This piece passes a ball nut's lift to a carriage. The datum is the screw's axis at the height of the nut's upper flange face; x is forward, z up.
- The nut pushes up from below. Its 50 mm body goes up through the piece, with 0.4 mm of play all round for lining up.
- Six M6 shoulder screws on a 65 mm circle, at 0, 45, 135, 180, 225 and 315 degrees, guide the flange. Their threads need 13 mm.
- An M8 × 1 switch looks down at the flange, 34 mm out at 22.5 degrees.
- The carriage plate's ground back is at x −60. It has a window of y ±37, z −1 to 90, through which the piece is put from behind. Below the window are M8 threads at y ±24, z −13 and −45, and 8 mm dowels at y ±24, z −29.
- Load 4.0 kN. The nut's axis must be parallel to the carriage's back.
- 150 a year.

Parallelism decides the form. As an angle milled from one bar, the piece has its seat, its bore and the face of its heel cut in one set-up, so no weld stands between them. The heel lies on the same ground face that guides the carriage.

The blank is S235 bright bar, 70 × 80 mm, sawn 122 mm long. The 70 mm width passes the 74 mm window.

The ledge is 25 mm thick, enough for 13 mm threads with their drill points. At the heel it bends with 4,000 × 60 / (70 × 25² / 6) = 33 N/mm².

The heel is 20 mm thick and hangs 55 mm down. The load presses its foot against the carriage and pulls on the upper screws: 240 N m × 42 / (2 × (42² + 10²)) = 2.7 kN each, which an M8 holds well.

The bore is 50.8 mm, which gives the nut its play.

The model, in build123d:

```python
"""Nut plate. Drawn about the screw's axis, with the nut's seat at z = 0."""

import math
from build123d import *

LEAD_IN = 0.5  # chamfer at the bore's mouth
ALIGN = 0.8  # play of the nut's body in the bore, on the diameter, for lining up
PITCH = {3: 0.5, 4: 0.7, 5: 0.8, 6: 1, 8: 1.25, 10: 1.5, 12: 1.75}  # ISO coarse threads
CLEARANCE = {3: 3.4, 4: 4.5, 5: 5.5, 6: 6.6, 8: 9, 10: 11, 12: 13.5}  # ISO 273, medium
SHOULDER_THREAD = 13  # depth of the M6 thread for an ISO 7379 shoulder screw
DOWEL_D = 8
RAIL_X = -184
BLOCK_H = 40
SCREW_X = -84
NUT_D = 50
NUT_CIRCLE = 65
NUT_ANGLES = (0, 45, 135, 180, 225, 315)
LIFT_OFF_D = 8
LIFT_OFF_R = 34
LIFT_OFF_ANGLE = 22.5
LIFT_OFF_AT = (LIFT_OFF_R * math.cos(math.radians(LIFT_OFF_ANGLE)), LIFT_OFF_R * math.sin(math.radians(LIFT_OFF_ANGLE)))
CARRIAGE_X = RAIL_X + BLOCK_H
NUT_PLATE_Y, NUT_PLATE_T, NUT_PLATE_FRONT, HEEL_T, HEEL_L = 35, 25, -42, 20, 55
HEEL_SCREWS, HEEL_DOWELS = ([(side * 24, z) for side in (-1, 1) for z in heights] for heights in ((-13, -45), (-29,)))
HEEL_X = CARRIAGE_X - SCREW_X
CUT = Mode.SUBTRACT


def sin(degrees):
    return math.sin(math.radians(degrees))


def cos(degrees):
    return math.cos(math.radians(degrees))


def tan(degrees):
    return math.tan(math.radians(degrees))


def circle_of(d, angles=(45, 135, 225, 315), x=0):
    """Points on a bolt circle."""
    return [(x + d / 2 * cos(a), d / 2 * sin(a)) for a in angles]


def outline(corners, plane=Plane.XY):
    """A sketch through corners (x, y) or (x, y, radius)."""
    with BuildSketch(plane) as sketch:
        with BuildLine():
            Polyline([c[:2] for c in corners], close=True)
        make_face()
        for x, y, r in (c for c in corners if c[2:] and c[2]):
            fillet(sketch.vertices().sort_by_distance((x, y, 0))[0], r)
    return sketch.sketch


def slab(corners, thickness, plane=Plane.XY, mode=Mode.ADD):
    """Extrudes an outline from its plane."""
    extrude(outline(corners, plane), thickness, dir=plane.z_dir, mode=mode)


def rod(d, z0, z1, spots=((0, 0),), plane=Plane.XY, mode=Mode.ADD):
    """Cylinders square to a plane, from z0 to z1."""
    with Locations(*[plane.location * Pos(x, y, (z0 + z1) / 2) for x, y in spots]):
        Cylinder(d / 2, abs(z1 - z0), mode=mode)


def holes(d, z0, z1, spots=((0, 0),), plane=Plane.XY):
    rod(d, z0, z1, spots, plane, CUT)


def turned(profile, plane=Plane.XY, mode=Mode.ADD):
    """Revolves a profile of (radius, z) about the plane's normal."""
    upright = Plane(plane.origin, plane.x_dir, -plane.y_dir)
    revolve(outline(profile, upright), Axis(plane.origin, plane.z_dir), mode=mode)


def blind_thread(d, depth, mouth, pitch=None):
    """A tapped hole that runs along the normal of the plane at its mouth; the drill goes three pitches deeper."""
    pitch = pitch or PITCH[d]
    core, end = round(d - pitch + 0.01, 1) / 2, depth + 3 * pitch
    turned([(0, -1), (d / 2, -1), (d / 2, depth), (core, depth), (core, end), (0, end + core / tan(59))], mouth, CUT)


def lead_in(d, z, way, spots=((0, 0),)):
    """Chamfers the mouth of a bore at height z; way is +1 if the bore opens upward."""
    for x, y in spots:
        turned([(0, 0), (d / 2 + LEAD_IN, 0), (d / 2, LEAD_IN), (0, LEAD_IN)], Plane((x, y, z), z_dir=(0, 0, -way)), CUT)


back, front = HEEL_X - HEEL_T, NUT_PLATE_FRONT - SCREW_X
with BuildPart() as plate:
    slab([(back, -HEEL_L), (HEEL_X, -HEEL_L), (HEEL_X, 0), (front, 0), (front, NUT_PLATE_T), (back, NUT_PLATE_T)], 2 * NUT_PLATE_Y, Plane.XZ.offset(-NUT_PLATE_Y))
    holes(NUT_D + ALIGN, 0, NUT_PLATE_T)
    lead_in(NUT_D + ALIGN, 0, -1)
    for x, y in circle_of(NUT_CIRCLE, NUT_ANGLES):
        blind_thread(6, SHOULDER_THREAD, Plane((x, y, 0)))
    holes(LIFT_OFF_D, 0, NUT_PLATE_T, [LIFT_OFF_AT])  # M8 x 1
    holes(CLEARANCE[8], back, HEEL_X, HEEL_SCREWS, Plane.YZ)
    holes(DOWEL_D + 0.2, back, HEEL_X, HEEL_DOWELS, Plane.YZ)

result = plate.part
```
